Five idler sprockets guide the chain that steers a mower's four legs together, and each turns on a bearing whose inner race (35.2 mm bore, 42 mm outside, 18 mm wide) stands on a flat boss with an M10 thread. The bush holds that race to the boss and lets a fitter shift it to set the legs parallel and take up wear: at three of the places the chain leaves both ways at 24° to the frame beam, and its path there must change by at least half a link, 6.35 mm, either way. The chain pushes sideways with up to 5 kN, the setting must not creep, mud and water reach the part, and 1,500 are needed a year.

An eccentric bush gives the adjustment without slots or a slide. Its bolt hole lies 10 mm off centre. Turned a quarter either way, it moves the race 10 mm square to the beam, and the chain's path changes by 2 × 10 × sin 24° = 8 mm, more than half a link.

The body is 35 mm across to fit the race, and starts 0.5 mm above the boss. So the 45 mm flange presses the race onto the boss, and friction holds the setting. The chain tries to turn the bush with 5 kN × 10 mm = 50 N m; an M10 bolt at 25 kN presses mostly on the near side of the race, on average 16 mm from the bolt, and at a friction of 0.15 gives 25 kN × 0.15 × 16 mm = 60 N m. That leaves only a fifth in hand, so the race's faces, the flange and the boss must be clean and free of grease when the bolt is tightened.

The hole leaves only 2.4 mm of wall in the body, so I choose C45, turned and zinc-plated. Two 4 mm holes in the flange take a pin spanner.

CAD program (CadQuery, mm):

```python
"""Idler bush. Turned with a pin spanner, it lengthens or shortens the chain's way between two legs by 8: more than half a link, so that any toe can be set."""

import cadquery as cq

IDLER_THROW, RACE_W, RACE_BORE, RACE_D = 10, 18, 35, 42      # eccentric bushes set the legs parallel and take up wear
edge = 0.5

flange = (
    cq.Workplane("XY")
    .workplane(offset=RACE_W)
    .circle((RACE_D + 3) / 2)
    .extrude(4)
    .edges("%CIRCLE")
    .chamfer(edge)
)

part = (
    cq.Workplane("XY")
    .workplane(offset=0.5)
    .circle(RACE_BORE / 2)
    .extrude(RACE_W - 0.5)
    .faces("<Z")
    .edges()
    .chamfer(edge)
    .union(flange)
)

result = (
    part.faces(">Z")
    .workplane(origin=(0, 0, RACE_W + 4))
    .pushPoints([(IDLER_THROW, 0)])
    .hole(10.2)
    .faces(">Z")
    .workplane(origin=(0, 0, RACE_W + 4))
    .pushPoints([(0, 12), (0, -12)])
    .hole(4)
)
```
